- Pivot between a swinging steel arm and a flat link, in the head of a small moving toy. It is used once for the beak and once for the wings.
- Datum: the arm's outer face. The arm is 1 mm thick with a 3.2 mm hole, and an M3 x 5 screw comes through it from behind.
- The link is 1.6 mm thick with a 3.2 mm hole. Its near face lies nominally 7.3 mm from the datum, but may be 0.3 mm off either way.
- An M3 lock nut, 4 mm high, keeps the link on. The link must still turn freely with the nut fully home.
- The link pulls sideways with up to 20 N when the drive stalls.
- Pupils assemble it with small spanners. 20,000 a year.

An ordinary threaded stud would let the link run on its thread, and the nut could clamp it. This post has a plain 3 mm shank, 2.2 mm long: the link's 1.6 mm plus 0.3 mm float on each side. The thread starts beyond the shank, so the nut stops there and the link stays free. The thread is 4.6 mm long, enough for the whole lock nut.

The body is 7 mm long and turned from 5 mm hexagon brass, so a spanner can hold it. It is nickel-plated. Its other end is tapped 4.6 mm deep; the M3 x 5 screw enters 4 mm after passing the arm.

The 20 N pull acts 8.1 mm from the arm, a moment of 162 N mm. Tipping about the hexagon's edge, 2.5 mm from the axis, adds 162 / 2.5 = 65 N to the screw, which a hand-tightened M3 holds.

CAD program (CadQuery, mm):

```python
"""Link post."""

import math
import cadquery as cq

M3 = 3
M3_CORE = 2.5
LAMINATE = 1.6
STANDOFF_AF = 5
STANDOFF_CHAMFER = 0.4
TAP_ROOM = 0.8                                      # drilled beyond the thread
PIVOT, PIVOT_THREAD, PIVOT_TAPPED = 7, 4.6, 4.6     # body of a link post; thread for its lock nut; depth of its female thread
FLOAT = 0.3                                         # end play on each side of a link on its post; the link's place may be this far off either way
POST_SHANK = LAMINATE + 2 * FLOAT


def turned(*outline):
    """A round piece, from the (radius, z) points of its half section."""
    return cq.Workplane("XZ").polyline(outline).close().revolve(360, (0, 0, 0), (0, 1, 0))


def hexagon(af, height, bevel):
    """Hexagon bar on z = 0 with its corners turned off at both ends."""
    corner = af / 2 / math.cos(math.radians(30))
    ends = corner - bevel
    bar = cq.Workplane("XY").polygon(6, 2 * corner).extrude(height)
    return bar.intersect(
        turned((0, 0), (ends, 0), (ends + 1, 1), (ends + 1, height - 1), (ends, height), (0, height))
    )


def stud(root, length):
    """A 3 mm stud that stands on z = root."""
    r, end = M3 / 2, root + length
    return turned((0, root), (r, root), (r, end - STANDOFF_CHAMFER), (r - STANDOFF_CHAMFER, end), (0, end))


length = PIVOT
tapped = PIVOT_TAPPED
stud_length = POST_SHANK + PIVOT_THREAD

r, core, drilled = M3 / 2, M3_CORE / 2, tapped + TAP_ROOM
bore = turned((0, 0), (r + 0.1, 0), (r, 0.1), (r, tapped), (core, tapped), (core, drilled),
              (0, drilled + core * math.tan(math.radians(31))))

result = hexagon(STANDOFF_AF, length, STANDOFF_CHAMFER).union(stud(length, stud_length)).cut(bore)
```
